- Two of these hold up the front edge of a crawler's deck; 60 are needed a year.
- Each stands on a steel plate, with the deck's underside 18 above it.
- An M5 countersunk screw comes down through the deck and this part into a thread in the plate.
- An axle tube runs behind it, its nearest side above the plate 11.4 from the screw's axis.
- The lifting arm on the deck presses each one down with about 280 N at worst, on top of the screw's clamping force of about 5 kN.
- Greasy, wet surroundings. The fitter lowers the deck onto both before any screw is in.

Clamping force, not the deck's load, sizes this piece. It is turned and drilled from S235 bar in one set-up, 18 long with a 5.5 clearance bore.

The column is 9 across. Its section is 40 mm2, so 5 kN gives 125 MPa and the arm's 280 N adds 7, well under the steel's 235.

A column that slim could topple while the deck is lowered, so it has a foot 14 across. The foot is 1 thick and runs into the column by a 2.5 high cone. Its edge stays 4.4 from the axle tube.

The part in CadQuery (millimetres):

```python
"""Deck spacer."""

import cadquery as cq

CLEAR = {3: 3.4, 4: 4.5, 5: 5.5, 6: 6.6, 8: 8.5}
AXLE_Z = 58
SHAFT_OFF = 7  # a wheel's shaft stands above the middle of its gearbox and tube
TUBE_Z = AXLE_Z - SHAFT_OFF
SLAB_T = 10
SLAB_TOP = TUBE_Z + SLAB_T / 2
DECK_Z = 74
SPACER_D, SPACER_FOOT, SPACER_FLARE = 9, 14, 2.5


spacer = (
    cq.Workplane("XZ")
    .polyline([
        (CLEAR[5] / 2, 0),
        (SPACER_FOOT / 2, 0),
        (SPACER_FOOT / 2, 1),
        (SPACER_D / 2, 1 + SPACER_FLARE),
        (SPACER_D / 2, DECK_Z - SLAB_TOP),
        (CLEAR[5] / 2, DECK_Z - SLAB_TOP),
    ])
    .close()
    .revolve(360, (0, 0, 0), (0, 1, 0))
)

result = spacer
```
